This is the rotating body of a wheel with its motor inside. Datum: mid-tyre on the axle, z outboard, in mm.

Outside sits a bonded tyre, bore 144.06, width 45. Inside, a bonded magnet ring of Ø123.9 spans z -15 to 11 and runs only 0.5 from the fixed stator. An outboard bearing, Ø32 × 9 with an inner ring of Ø20.4, sits at z 11 to 20; the axle ends at z 20. The stator's coils reach z 13 and its sensor board z 14.6, both between Ø87 and Ø109.

The inboard cover meets the shell at z -20 with a Ø123.96 spigot, 2 long, and six M4 screws on Ø134. Nothing may pass z 27.

The wheel carries 360 N and 12 N m at peak, and throws up floor dirt, which must stay out. Two per robot make 300 a year.

The 0.5 mm gap between magnets and stator decides how this is made. Tyre seat, magnet seat and bearing seat are turned in one chucking, so they share an axis. 6061-T6 keeps the wheel light; the magnet ring needs no steel from the shell.

The body is 144 mm across and runs from z -20 to 23. Its outboard face is closed, so dirt has no way in past the bearing. The bearing is pressed into a 31.98 mm seat, against a shoulder with a 25 mm bore that touches only the outer ring. Warm aluminium grows away from the steel ring, and some 50 K takes up the whole 0.02 mm of grip, so retaining compound goes into the seat as well.

The web is 12 mm thick at the bearing. A ring-shaped pocket, 6 mm deep between 44 and 116 mm diameter, leaves 2.4 mm over the sensor board and 6 mm of metal. The rim is 10 mm thick, so the M4 threads, 10 mm deep, have 3 mm of wall on either side.

The model, in build123d:

```python
"""Hub shell."""

import math
from build123d import *

UP = (0, 0, 1)
DOWN = (0, 0, -1)
LEFT = (1, 0, 0)


def circle(d, count, start=0):
    turns = [math.radians(start + 360 * k / count) for k in range(count)]
    return [(d / 2 * math.cos(t), d / 2 * math.sin(t)) for t in turns]


EDGE = 0.5  # lead-in chamfer
PITCH = {3: 0.5, 4: 0.7, 5: 0.8, 6: 1, 8: 1.25}  # ISO 261
OUTER_BEARING_Z = 11
MAGNET_RING_D = 124
MAGNET_SPAN = (-15, 11)
HUB_D, HUB_JOINT, HUB_FACE, HUB_PCD, HUB_SCREWS = 144, -20, 23, 134, 6
HUB = [(HUB_D, HUB_JOINT, HUB_FACE)]
HUB_BORES = [(MAGNET_RING_D, HUB_JOINT, MAGNET_SPAN[1]), (31.98, OUTER_BEARING_Z, 20), (25, 20, 21)]  # seat 32 N7
HUB_POCKET, HUB_POCKET_DEPTH = (44, 116), 6  # room for the coil ends
CUT = Mode.SUBTRACT


def at(x=0, y=0, z=0, way=UP, turn=0):
    """A place whose Z points that way, up or down. Its X is the part's X."""
    return Plane((x, y, z), x_dir=UP if way[0] else LEFT, z_dir=way).location * Rot(0, 0, turn)


def tap_depths(thread):
    """Depth of a blind thread, and of the hole drilled for it."""
    return 2.5 * thread, 2.5 * thread + 3 * PITCH[thread]


def blind_taps(thread, spots, z, way=UP):
    with Locations(*[at(x, y, z, way) for x, y in spots]):
        for d, depth in zip((thread, thread - PITCH[thread]), tap_depths(thread)):
            Cylinder(d / 2, depth, align=(Align.CENTER, Align.CENTER, Align.MAX), mode=CUT)


def contour(steps, inside=False):
    """Radius and height along a row of steps, with a lead-in on each corner that stands out."""
    way, points = -1 if inside else 1, []
    for k, (d, z0, z1) in enumerate(steps):
        low, high = (not 0 <= j < len(steps) or way * (d - steps[j][0]) > 4 * EDGE for j in (k - 1, k + 1))
        long = z1 - z0 > 3 * EDGE
        points += [(d / 2 - way * EDGE, z0), (d / 2, z0 + EDGE)] if low and long else [(d / 2, z0)]
        points += [(d / 2, z1 - EDGE), (d / 2 - way * EDGE, z1)] if high and long else [(d / 2, z1)]
    return points


def turned(steps, bores=None):
    inner = contour(bores, inside=True) if bores else [(0, steps[0][1])]
    if inner[-1][1] < steps[-1][2]:
        inner += [(0, inner[-1][1])] * bool(bores) + [(0, steps[-1][2])]
    with BuildSketch(Plane.XZ) as half:
        Polygon(*contour(steps), *reversed(inner), align=None)
    revolve(half.sketch, Axis.Z)


with BuildPart() as shell:
    turned(HUB, HUB_BORES)
    with BuildSketch(Plane.XY.offset(OUTER_BEARING_Z)):
        Circle(HUB_POCKET[1] / 2)
        Circle(HUB_POCKET[0] / 2, mode=CUT)
    extrude(amount=HUB_POCKET_DEPTH, mode=CUT)
    blind_taps(4, circle(HUB_PCD, HUB_SCREWS), HUB_JOINT, DOWN)

result = shell.part
```
